- Job: locks a folding arm of a spraying drone, spread or folded. It is worked by bare or gloved fingers, often daily.
- Datum: top face of the upper plate, depths downward.
- Upper plate: 0 to 2.5 mm, hole 8.7 mm.
- Arm clamp: 2.6 to 42.4 mm, bore 8.0 mm. Its mouth is 9.1 mm and tapers over 1.5 mm.
- Lower plate: bore 8.1 mm from 42.5 to 44 mm, then an M6 nut thread down to 49 mm.
- Folded position: plain holes of 8.9 and 8.3 mm, no thread.
- A 6 × 1 mm O-ring rides on the pin and drags in the clamp's bore against vibration. The plates' edges mustn't cut it.
- Load: 667 N sideways from the clamp, shared by the two plates.
- Above the plate, keep within 9 mm of the axis.
- Spray, mud and rinsing water.
- 600 a year.

The pin must bear in both plates, yet let a rubber ring through the upper one unharmed. So it has two diameters. A collar of 8.5 mm fills the upper hole, and below it the shank is 7.9 mm. On its 6.4 mm groove the ring stands about 8.35 mm across, so it clears the 8.7 mm hole. The groove lies 12 mm down, well inside the clamp's bore.

Each plate takes 333 N. The collar sees 333 / (8.5 × 2.5) = 16 MPa. In the lower plate only 1.2 mm of full shank bears, which gives 35 MPa.

Stainless 303 turns freely and needs no plating that would wear off. The pin is turned from bar and the shank ground. The M6 end is short, so a few turns free it. The head is 14 mm across and 14 mm high, with an 8 mm waist, so fingertips can get under it and pull. The model leaves its top smooth, and wet gloves may slip on that as they unscrew the pin. The drawing must call for a knurl of 0.8 mm pitch round the top before the pin is made.

The model, in CadQuery:

```python
"""Lock pin."""

import cadquery as cq

PITCH = {3: 0.5, 4: 0.7, 5: 0.8, 6: 1}
FRAME_T = 2.5
LOCK_HEAD, LOCK_HEAD_H, LOCK_WAIST, LOCK_WAIST_Z = 14, 14, 8, (2, 9)  # fingertips go under the top, whose knurl isn't drawn
LOCK_D, LOCK_SHANK, LOCK_THREAD = 7.9, 44, 6  # the plain shank bears in the lower plate, and its collar in the top one
LOCK_RING_Z, LOCK_GROOVE_D, LOCK_GROOVE_W = -12, 6.4, 1.4  # an O-ring drags in the clamp's bore, so that the pin can't shake loose
LOCK_STEP, LOCK_STEP_LEAD = 0.6, 0.4  # pin and holes are this much wider in the top plate, so the ring passes it untouched
LOCK_COLLAR = LOCK_D + LOCK_STEP


def section(points):
    """Half a section of a round piece, from (radius, z) points."""
    return cq.Workplane("XZ").polyline(points).close()


def turned(points):
    return section(points).revolve(360, (0, 0, 0), (0, 1, 0))


def stud(m, length, z=0):
    """A threaded end that points down from z, with its relief."""
    root = m / 2 - 0.7 * PITCH[m]
    return [(0, z - length), (root, z - length), (m / 2, z - length + m / 2 - root), (m / 2, z - 1.5), (root, z - 1.5), (root, z)]


r, head, a, b = LOCK_D / 2, LOCK_HEAD / 2, LOCK_RING_Z - LOCK_GROOVE_W / 2, LOCK_RING_Z + LOCK_GROOVE_W / 2
groove = [(r, a), (LOCK_GROOVE_D / 2, a), (LOCK_GROOVE_D / 2, b), (r, b)]
collar = [(r, -FRAME_T - LOCK_STEP_LEAD), (LOCK_COLLAR / 2, -FRAME_T), (LOCK_COLLAR / 2, 0)]
waist = [(head, LOCK_WAIST_Z[0]), *((LOCK_WAIST / 2, z) for z in LOCK_WAIST_Z), (head, LOCK_WAIST_Z[1])]

result = turned(stud(6, LOCK_THREAD, -LOCK_SHANK) + [(r - 0.3, -LOCK_SHANK), (r, 0.3 - LOCK_SHANK), *groove, *collar, (head, 0), *waist, (head, LOCK_HEAD_H - 0.6), (head - 0.6, LOCK_HEAD_H), (0, LOCK_HEAD_H)])
```
